Between the elbow and the wrist of a robot arm, motor and sensor wires wind round the roll axis. They need a cover that comes off without taking the wrist apart. Two pieces make up the round cover; this brief is for one. Datum: the roll axis at the elbow's front face, x toward the wrist.

- Collar on the elbow: 91 mm across, from x 0 to 12. Its wall is 4.5 mm thick and has one M3 thread for each piece, right through it, at x 7, on opposite sides.
- The wrist's face is at x 47 and turns ±160° against the cover without touching it.
- The wires move within a radius of 42 mm, and of 41 mm inside the collar.
- Load: a hand's push. Dry room, IP30, painted to match the arm.
- 6,000 a year, two on each arm.

A cover split along the roll axis lifts off past the wires, and if both halves are alike one mould makes all 6,000. That volume carries an injection mould, and ABS takes paint well.

Each half is a 2.5 mm shell with an inner radius of 45.5 mm. It sits directly on the collar and leaves 3.5 mm outside the wires' space. It is 45.5 mm long at the parting, so 1.5 mm stays open to the turning wrist there; the draft of its ends opens this to 2.1 mm at the crown. The elbow end flares by 2 mm on the outside only, which makes its rim 4.5 mm thick, so the mould's gate goes there to keep it from sinking. The wrist end has a bead of 0.8 mm and a small raised nub.

One M3 × 6 button screw holds each half. Its seat is sunk 0.6 mm, which leaves 1.9 mm of plastic under the head and 4.1 mm of screw in the collar's 4.5 mm, so its tip stays out of the wires' space. The half-round opens toward the parting, so it leaves a plain two-plate mould; the ends have 0.7° of draft.

The part in CadQuery (millimetres):

```python
"""Neck shell. The x axis is the roll axis; the elbow's front face, the brief's x 0, lies at x 112 here, and the parting at z 0."""

import cadquery as cq

DRAFT = 1.5
COVER_WALL = 2.5
ELBOW_X1 = 112
SHELL_R, SHELL_X, SHELL_SCREW_X = 48, 157.5, 119
NUB_L, NUB_W, NUB_R = 7, 3, 52  # on the neck shell's bead

# One half, about the roll axis; it flares into the elbow and has a bead at the wrist.
profile = (
    cq.Sketch()
    .polygon(
        [
            (ELBOW_X1, 0),
            (SHELL_X, 0),
            (SHELL_X, SHELL_R + 0.8),
            (SHELL_X - 8, SHELL_R + 0.8),
            (SHELL_X - 9, SHELL_R),
            (ELBOW_X1 + 8, SHELL_R),
            (ELBOW_X1, SHELL_R + 2),
            (ELBOW_X1, 0),
        ]
    )
    .vertices(cq.selectors.NearestToPointSelector((ELBOW_X1 + 8, SHELL_R, 0)))
    .fillet(20)
    .reset()
    .vertices(cq.selectors.NearestToPointSelector((SHELL_X, SHELL_R + 0.8, 0)))
    .fillet(1)
    .reset()
)
outer = cq.Workplane("XY").placeSketch(profile).revolve(360, (0, 0, 0), (1, 0, 0))

screw_hole = (
    cq.Workplane("XZ", origin=(SHELL_SCREW_X, 0, 0))
    .polyline([(0, 40), (1.7, 40), (1.8, SHELL_R - 0.6), (3.3, SHELL_R - 0.6), (3.5, 55), (0, 55)])
    .close()
    .revolve(360, (0, 0, 0), (0, 1, 0))
)

nub = (
    cq.Workplane("XY", origin=(SHELL_X - 1 - NUB_L / 2, 0, SHELL_R - 1))
    .placeSketch(cq.Sketch().rect(NUB_L, NUB_W).vertices().fillet(1))
    .extrude(NUB_R - SHELL_R + 1, taper=DRAFT)
)

# the upper half, with drafted ends
half = (
    cq.Workplane("XY", origin=((ELBOW_X1 + SHELL_X) / 2, 0, 0))
    .rect(SHELL_X - ELBOW_X1 - 0.1, 120)
    .extrude(60, taper=0.7)
)

room = (
    cq.Workplane("YZ", origin=(ELBOW_X1 - 5, 0, 0))
    .circle(SHELL_R - COVER_WALL)
    .extrude(SHELL_X - ELBOW_X1 + 10)
)

result = outer.cut(screw_hole).union(nub).intersect(half).cut(room)
```
